This panel closes one corner of an outdoor carrier's body and the side beside a wheel. Datum: the square corner of the body's plan; s runs along the side, z up from the floor.

- Cover z 175 to 592, from a 60 × 60 mm corner chamfer to s = 1,142.5, the middle of a 15 mm frame plate shared with the next panel.
- Ahead of the wheel, weld to a 15 mm bulkhead at s = 250 to 265, and from there forward to a floor at z = 177 to 185 and a roof at z = 581 to 587. These carry the corner.
- Leave a wheel opening centred on s = 700, at least 600 wide and 550 high, open below.
- Wheel guard: M8 at s = 289, 316, 1,084 and 1,111, z = 191.
- Wheel cover: M6 at s = 305 and 1,095, z = 240, 390 and 540.
- Safety edge: M4 at s = 100 and 240, z = 199; its 4 mm lead enters at s = 130, z = 213.
- On the chamfer: a 2 kg sensor station with four M6 screws on 50 × 38 about z = 514 and a 20 mm cable hole at its middle; a 15 mm grommet hole at z = 570.
- 60 a year.

Chamfer and side are one 6 mm S235 sheet with a single 45° bend of 8 mm inside radius, so the exposed corner needs no weld. Six millimetres also lets the guard, cover and edge screw straight into threads in the panel.

The wheel opening is 620 wide and reaches z = 560, with 70 mm corner radii. A strip 32 mm high remains above it and ties the two sides together. The rear edge ends at the middle of the frame plate, so this panel and the next each land on 7.5 mm of it and are welded there.

The outline is laser-cut before bending. The sensor holes in the chamfer lie close to the bend and would distort, so they are drilled afterwards. The threads are cut in a jig after welding, and the panel is painted with the frame.

CAD program (CadQuery, mm):

```python
"""Right wing."""

import math

import cadquery as cq

CHAMFER = 60
HALF_LENGTH = 2200
SKIRT_Z, BODY_TOP = 175, 592
SKIN, SKIN_RADIUS = 6, 8  # plate of the side frames and corner wings
WHEEL_Y = 1500
ARCH_WIDTH, ARCH_TOP, ARCH_RADIUS = 620, 560, 70  # a module is drawn out through its arch
ARCH_GUARD_Z = 191
ARCH_SCREW_YS = (-411, -384, 384, 411)
COVER_SCREWS = [(y, z) for y in (-395, 395) for z in (240, 390, 540)]
BULKHEAD = 15
LIFT_Y, LIFT_BAY = 950, 200
SEAM_Y = LIFT_Y + (LIFT_BAY + BULKHEAD) / 2
SMALL_EYE = 15
SIDE_EDGE_Z = 199
WING_EDGE_YS, WING_EDGE_Y = (-70, 70), 2030
LEAD_HOLE = 8
LEAD_RISE = 14
SIDE_LEAD_Y = 40
HIGH_SCANNER_Z = 480
BLOCK_HEIGHT = 68
BLOCK_SCREWS = (50, 38)
BLOCK_BORE = 20
WING_EYE_Z = 570
CLEAR = {6: 6.6}

# The chamfered corner and the side panel; the origin is the corner of the body's plan.
length = HALF_LENGTH - SEAM_Y
slant = SKIN / math.sqrt(2)
bend_y = CHAMFER + SKIN * math.tan(math.radians(22.5))
mid_z = (SKIRT_Z + BODY_TOP) / 2

panel = (
    cq.Workplane("XY", origin=(0, 0, SKIRT_Z))
    .polyline([
        (-CHAMFER, 0),
        (0, CHAMFER),
        (0, length),
        (-SKIN, length),
        (-SKIN, bend_y),
        (-CHAMFER - slant, slant),
    ])
    .close()
    .extrude(BODY_TOP - SKIRT_Z)
)
panel = (
    panel.edges("|Z")
    .edges(cq.selectors.NearestToPointSelector((-SKIN, bend_y, mid_z)))
    .fillet(SKIN_RADIUS)
)
panel = (
    panel.edges("|Z")
    .edges(cq.selectors.NearestToPointSelector((0, CHAMFER, mid_z)))
    .fillet(SKIN_RADIUS + SKIN)
)

# wheel arch
wheel_y = HALF_LENGTH - WHEEL_Y
arch = (
    cq.Workplane("YZ")
    .center(wheel_y, 0)
    .rect(ARCH_WIDTH, 2 * ARCH_TOP)
    .extrude(-SKIN)
    .edges("|X")
    .fillet(ARCH_RADIUS)
)
panel = panel.cut(arch)

# holes of the side panel
edge_y = HALF_LENGTH - WING_EDGE_Y
panel = (
    panel.copyWorkplane(cq.Workplane("YZ"))
    .pushPoints([(edge_y + y, SIDE_EDGE_Z) for y in WING_EDGE_YS])
    .hole(4, SKIN)
    .pushPoints([(wheel_y + y, ARCH_GUARD_Z) for y in ARCH_SCREW_YS])
    .hole(8, SKIN)
    .pushPoints([(wheel_y + y, z) for y, z in COVER_SCREWS])
    .hole(6, SKIN)
    .pushPoints([(edge_y - SIDE_LEAD_Y, SIDE_EDGE_Z + LEAD_RISE)])
    .hole(LEAD_HOLE, SKIN)
)

# The middle of the corner's chamfer: x along it, y up, z outward.
chamfer_frame = cq.Plane(
    origin=(-CHAMFER / 2, CHAMFER / 2, 0), xDir=(1, 1, 0), normal=(1, -1, 0)
)
block_z = HIGH_SCANNER_Z + BLOCK_HEIGHT / 2
block_holes = [
    (a * BLOCK_SCREWS[0] / 2, block_z + b * BLOCK_SCREWS[1] / 2)
    for a in (-1, 1)
    for b in (-1, 1)
]
panel = (
    panel.copyWorkplane(cq.Workplane(chamfer_frame))
    .pushPoints(block_holes)
    .hole(CLEAR[6], SKIN)
    .pushPoints([(0, block_z)])
    .hole(BLOCK_BORE, SKIN)
    .pushPoints([(0, WING_EYE_Z)])
    .hole(SMALL_EYE, SKIN)
)

result = panel
```
